Design the flat member that carries a printer's heated plate up and down. Datum: frame centre, x right, y rear.

- Three nuts hang under it on 12 mm screws at (±273, -278) and (0, 278), each with M4 threads 13 mm either side in x.
- Guide sleeves, 28 mm across, run on rods at (±310, -240) and (0, 310). Their tongues lie under your part with M5 threads 36 and 52 mm from the rod, inward at the sides and to the left at the rear.
- Four M4 levelling screws at (±213, -273) and (±213, 177) bring down 165 N in all.
- Three 25 x 25 x 2 mm aluminium tubes stiffen it from below: centred at (0, 245) along x, and at (±180, 85) along y. M5 screws at ±50 and ±150 from each centre.
- Heater leads rise at (8, 160) through 30 mm. Cable chain: M3 at (8, 106) and (8, 113). Earth bolt M4 at (74, 222), with a lug on bare metal on each face, as the heater runs on mains.

Corner posts start at ±295 in both directions. Cable clips on the rear posts reach in to x = ±288, and screw heads on the rear pane to y = 322.8. A proximity switch senses the underside of your part at (-262, -80). 150 a year.

The part joins nuts, guides and plate in one plane, so I cut it from flat 4.76 mm 5052 aluminium by laser, then tap and powder coat it. The thickness gives the M5 and M3 screws enough thread without nuts. The coat insulates, so before coating a disc of 12 mm round the earth bolt's hole is masked on both faces, and the threads are plugged.

The tubes do most of the bending work. The plate's whole 566 mm width has a second moment of 566 x 4.76³ / 12 = 5,090 mm⁴, and one tube has 16,300 mm⁴.

The body is 566 mm wide. Only at the front corners do rounded ears run out to ±293 mm, because the outer nut screws sit at ±286. That leaves 2 mm to the posts. At the rear a notch 32 mm wide lets the guide sleeve through.

Rods and screws are never perfectly parallel. The M4 nut screws therefore pass through 5 mm holes: each nut finds its own screw before it is tightened, and only the rods guide. The 12 mm screws pass through 13 mm holes.

CAD program (FreeCAD, mm):

```python
"""Carrier."""

import math
import FreeCAD as App
import Part
from FreeCAD import Vector

PROFILE = 30
FRAME = 650
OUTER = FRAME / 2
POST_AT = OUTER - PROFILE / 2
CLEAR = {3: 3.4, 4: 4.5, 5: 5.5, 6: 6.6}
Z_SCREW_X = 273
Z_SCREW_Y = 278
Z_SCREW = 12
Z_SCREWS = [(-Z_SCREW_X, -Z_SCREW_Y), (Z_SCREW_X, -Z_SCREW_Y), (0, Z_SCREW_Y)]
Z_ROD_Y = -240
Z_RODS = [(-POST_AT, Z_ROD_Y, 0), (POST_AT, Z_ROD_Y, 180), (0, POST_AT, 180)]  # x, y and the way of the holder's tongue
NUT_SCREW_AT = 13
CARRIER_X = 283
CARRIER_Y = (-293, 320)
CARRIER = 4.76
RIB_SCREWS = (-150, -50, 50, 150)
RIBS = [(0, 245, 0), (-180, 85, 90), (180, 85, 90)]  # middle and heading; with them 100 N sinks all four bed screws alike, by 0.15
SLEEVE = 28
TONGUE_SCREWS = (36, 52)
BED_SIZE = (460, 490)
BED_Y = -48
BED_SCREW_IN = (17, 20)
BED_SCREWS = [(i * (BED_SIZE[0] / 2 - BED_SCREW_IN[0]), j * (BED_SIZE[1] / 2 - BED_SCREW_IN[1])) for i in (-1, 1) for j in (-1, 1)]
BED_LEAD_HOLE, BED_LEAD_Y = 30, 160
CARRIER_EARTH = (74, 222)
SMALL_ANCHOR_HOLES = (14, 21)
Z_CHAIN_X, Z_CHAIN_END = 8, 92
SIDES = (-1, 1)


def sin(degrees):
    return math.sin(math.radians(degrees))


def cos(degrees):
    return math.cos(math.radians(degrees))


def punch(d, points):
    """Round holes through the plate, as cylinders to cut."""
    return [Part.makeCylinder(d / 2, CARRIER + 2, Vector(x, y, -1)) for x, y in points]


def round_corners(shape, radius, corners):
    """Fillet the upright edges that stand at the given corners."""
    edges = [
        e for e in shape.Edges
        if e.BoundBox.ZLength > CARRIER / 2
        and any(math.hypot(e.CenterOfMass.x - x, e.CenterOfMass.y - y) < 0.01 for x, y in corners)
    ]
    return shape.makeFillet(radius, edges)


NUT_SCREWS = [(x + i * NUT_SCREW_AT, y) for x, y in Z_SCREWS for i in SIDES]
SLEEVE_SCREWS = [(x + u * cos(way), y) for x, y, way in Z_RODS for u in TONGUE_SCREWS]
CARRIER_TAPPED = [(Z_CHAIN_X, Z_CHAIN_END + u) for u in SMALL_ANCHOR_HOLES]
RIB_TAPPED = [(x + u * cos(heading), y + u * sin(heading)) for x, y, heading in RIBS for u in RIB_SCREWS]


def make_carrier():
    front, rear = CARRIER_Y
    ear_x = CARRIER_X - 14 + 48 / 2
    ear_y = front + 34
    notch_x = (SLEEVE + 4) / 2
    notch_y = POST_AT - (SLEEVE + 4) / 2

    right = [
        (ear_x, front),
        (ear_x, ear_y),
        (CARRIER_X, ear_y),
        (CARRIER_X, rear),
        (notch_x, rear),
        (notch_x, notch_y),
    ]
    outline = right + [(-x, y) for x, y in reversed(right)]
    points = [Vector(x, y, 0) for x, y in outline]
    plate = Part.Face(Part.makePolygon(points + points[:1])).extrude(Vector(0, 0, CARRIER))
    plate = round_corners(plate, 8, [(i * ear_x, y) for i in SIDES for y in (front, ear_y)])
    plate = round_corners(plate, 2, [(i * CARRIER_X, rear) for i in SIDES])
    plate = round_corners(plate, 4, [(i * notch_x, notch_y) for i in SIDES])

    holes = punch(Z_SCREW + 1, Z_SCREWS)
    holes += punch(CLEAR[4] + 0.5, NUT_SCREWS)  # wide, so that the nuts find their screws and only the rods guide
    holes += punch(CLEAR[5], SLEEVE_SCREWS)
    holes += punch(CLEAR[4], [*[(x, BED_Y + y) for x, y in BED_SCREWS], CARRIER_EARTH])
    holes += punch(BED_LEAD_HOLE, [(Z_CHAIN_X, BED_LEAD_Y)])
    holes += punch(3, CARRIER_TAPPED)
    holes += punch(5, RIB_TAPPED)
    return plate.cut(holes)


result = make_carrier()
Part.show(result)
```
